- Purpose: hold a small distance sensor behind a window in a robot's cover.
- Datum: middle of the sensor's lens.
- Sensor: 35 g, body 36 by 34 mm behind the plate, lens 12 by 4 mm looking through it. Two M3 screws, 12 mm to either side and 16 above.
- An 8 mm indicator lamp sits 13 mm to one side and 6 below, and must be seen.
- Support: one M4 thread in a flat post, 34 mm to the side and 27.5 above. The post's edge is 26 mm from the lens.
- The post is on the left at some windows and on the right at others.
- The sensor looks 50° downwards. A floor plate lies 22 mm below the lens; at four windows of six it has a gap 48 mm wide under the lens.
- Dry, seen only through the window, no load but shaking. 600 a year.

With 35 g to carry, one screw and a flat plate are enough. It is 1.5 mm galvanised sheet, laser-cut, which needs no paint in a dry place. A little bare zinc shows through the window, round the lens and the lamp.

The plate is 72 by 54 mm and lies off centre. It reaches 44 mm towards the post, so 18 mm of it lies flat on the post and keeps the sensor from tilting. Nothing but the screw's grip keeps it from turning: about 1 N m, against 0.02 N m from the weight of sensor and plate. It can turn while the screw is tightened, at half the windows upwards. So a strip 6 mm thick and 80 mm long is laid on the floor plate, across the gap if there is one, and the plate's lower edge is pressed down on it until the screw is tight. The plate ends 16 mm below the lens, so it stays 6 mm off the floor plate.

Left and right windows would need two plates. Instead there is a lamp hole of 8.3 mm on both sides of the lens, and the sensor's screw holes are symmetrical. Turned over, the same plate serves the other hand. The lens has a slot of 13 by 5 mm, half a millimetre larger all round.

The model, in build123d:

```python
"""Sensor plate. Hangs behind a window; the slot lies at the origin, the band post at -x."""

from build123d import *

SKIN = 1.5
POST_HOLE = 12
Z_PANEL_SCREW = 293.5
WINDOW_AT = 46
Z_SENSOR, SENSOR_SCREW, SENSOR_LAMP, SENSOR_SLOT = 266, (12, 16), (13, -6), (13, 5)
CLEAR = {3: 3.4, 4: 4.5, 5: 5.5, 6: 6.6, 8: 9, 10: 11}


def two(x, y=0):
    return [(-x, y), (x, y)]


def holes(points, d):
    """Round holes in the open sketch."""
    with Locations(*points):
        Circle(d / 2, mode=Mode.SUBTRACT)


with BuildPart() as p:
    with BuildSketch():
        with Locations((-8, 11)):
            RectangleRounded(72, 54, 2)
        with Locations((0, 0)):
            SlotOverall(*SENSOR_SLOT, mode=Mode.SUBTRACT)
        holes(two(*SENSOR_LAMP), 8.3)
        holes(two(*SENSOR_SCREW), CLEAR[3])
        holes([(POST_HOLE - WINDOW_AT, Z_PANEL_SCREW - Z_SENSOR)], CLEAR[4])
    extrude(amount=SKIN / 2, both=True)

result = p.part
```
